- 100,000 a year, two per pool cleaner, one at each end.
- Each lets a pump's jet out, carries the flap that shuts when the pump stops, and keeps a 12 mm finger out.
- Rear one, in mm: x = 0 is the axis about which the cleaner turns, y = 0 the centreline, z from the pool floor.
- It stands on a flat plate at z = 120 that ends at x = -101, with 2.5 holes at (-88, ±30.8).
- A notch in the deck covers it: 67.1 wide at the plate, 64.9 at its top, z = 140.6; inner end x = -79.5 at the plate, -80.5 at its top. Over the front one the handle reaches down to that height.
- Flap: 58 wide, hinged at x = -86.3, z = 135.4 on two pins 1.5 x 8. Shut, it leans 33 degrees from upright with its foot outward; it opens 60 degrees.
- Two pumps feed the rear one's left and right halves separately; a single pump feeds both halves of the front one. Thrust is 6 N in all, and unequal pumps must turn the cleaner.
- Chlorine and sun.

Turning is the hard part. A straight jet from one half leaves about 15 off centre, a short lever. Vanes slanted 18 degrees inward raise the lever to as much as 42, if the whole jet follows them, because the side force acts some 90 behind the turning axis.

There are two vanes in each half and a straight wall in the middle that keeps the two streams apart, all 1.2 thick at the foot. There the ports are 5.8, 8.0 and 7.9 wide at their narrowest, from the middle outward. Higher up the first widens to 8.0, and the others narrow to 7.6 and 7.5, so the test finger stops there. The vanes' outer ends form the 33 degree seat on which the flap rests.

The frame is an ASA injection moulding, which gives vanes, seat and hinge in one piece. The hinge holes are 1.48 and grip the 1.5 pins. Two pegs, 2.3 across, locate the frame in the plate. Its sides lean in with the notch and leave about 0.2 each, so deck or handle traps it without screws.

The part in CadQuery (millimetres):

```python
"""Outlet frame."""

import math
import cadquery as cq

WALL = 2.5
PLATE = 120
FRAME_HALF, FRAME_CLEAR, FRAME_TOP, FRAME_BACK, FRAME_TOE, FRAME_BROW = 32.3, 29.2, 140.5, -80.5, -100, -85.5
SILL, FRAME_PEG = 121.2, (-88, 30.8)
VANES, VANE_T, VANE_SLANT = (11.2, 20.4), 1.2, 18
FLAP_AXIS = (-86.3, 0, 135.4)
FLAP_LEAN = 33
KNUCKLE = 2.2
HINGE_PIN = (1.5, 8)  # knurled where it sits in the frame


def oblong(x0, x1, y0, y1, r):
    return cq.Sketch().polygon([(x0, y0), (x1, y0), (x1, y1), (x0, y1), (x0, y0)]).vertices().fillet(r)


def seat_x(z):
    """The slanted seat of an outlet flap, at height z."""
    lean = math.radians(FLAP_LEAN)
    return FLAP_AXIS[0] + KNUCKLE / math.cos(lean) + (z - FLAP_AXIS[2]) * math.tan(lean)


FLAP_STOP = FLAP_AXIS[0] + KNUCKLE + 0.3
BAR_UNDER = FLAP_AXIS[2] - 1.4


def flap_recess():
    seat_top = SILL + (FLAP_STOP - seat_x(SILL)) / math.tan(math.radians(FLAP_LEAN))
    side = [(FRAME_TOE - 2, SILL), (seat_x(SILL), SILL), (FLAP_STOP, seat_top), (FLAP_STOP + 0.1, FRAME_TOP + 1), (FRAME_TOE - 2, FRAME_TOP + 1)]
    opening = (
        cq.Workplane("YX", origin=(0, 0, FRAME_TOP + 1))
        .rect(2 * FRAME_CLEAR + 0.5, 300)
        .extrude(FRAME_TOP + 1 - PLATE, taper=0.6)
    )
    return cq.Workplane("XZ").polyline(side).close().extrude(40, both=True).intersect(opening)


def outlet_ports():
    """The vanes between the ports seat the flap, keep fingers out and slant each half's jet inward, so that unequal pumps turn the cleaner"""
    back, toe, t = FRAME_BACK + 1, seat_x(SILL) + 0.4, VANE_T / 2
    shift = (back - toe) * math.tan(math.radians(VANE_SLANT))
    walls = [(0, 0), *((y, y - shift) for y in VANES), (FRAME_CLEAR, FRAME_CLEAR)]

    def section(a, b, side, z, less):
        corners = [(back - less, a[0] + t + less), (toe + less, a[1] + t + less), (toe + less, b[1] - t - less), (back - less, b[0] - t - less)]
        return cq.Wire.makePolygon([cq.Vector(x, side * y, z) for x, y in corners], close=True)

    return [
        cq.Solid.makeLoft([section(a, b, side, PLATE, 0), section(a, b, side, BAR_UNDER, 0.2)], True)
        for a, b in zip(walls, walls[1:])
        for side in (1, -1)
    ]


def make_outlet_frame():
    foot = oblong(FRAME_TOE, FRAME_BACK, -FRAME_HALF - 1.05, FRAME_HALF + 1.05, 1.5)
    top = oblong(FRAME_BROW, FRAME_BACK - 0.3, -FRAME_HALF, FRAME_HALF, 1.5)
    frame = (
        cq.Workplane("XY", origin=(0, 0, PLATE))
        .placeSketch(foot, top.moved(cq.Location(cq.Vector(0, 0, FRAME_TOP - PLATE))))
        .loft()
        .cut(flap_recess())
    )
    for port in outlet_ports():
        frame = frame.cut(port)

    x, y = FRAME_PEG
    pegs = cq.Workplane("XY", origin=(0, 0, PLATE)).pushPoints([(x, y), (x, -y)]).circle(2.3 / 2).extrude(-WALL)
    pin = cq.Workplane("XZ", origin=FLAP_AXIS).circle(HINGE_PIN[0] / 2 - 0.01).extrude(40, both=True)
    return frame.union(pegs).cut(pin)


result = make_outlet_frame()
```
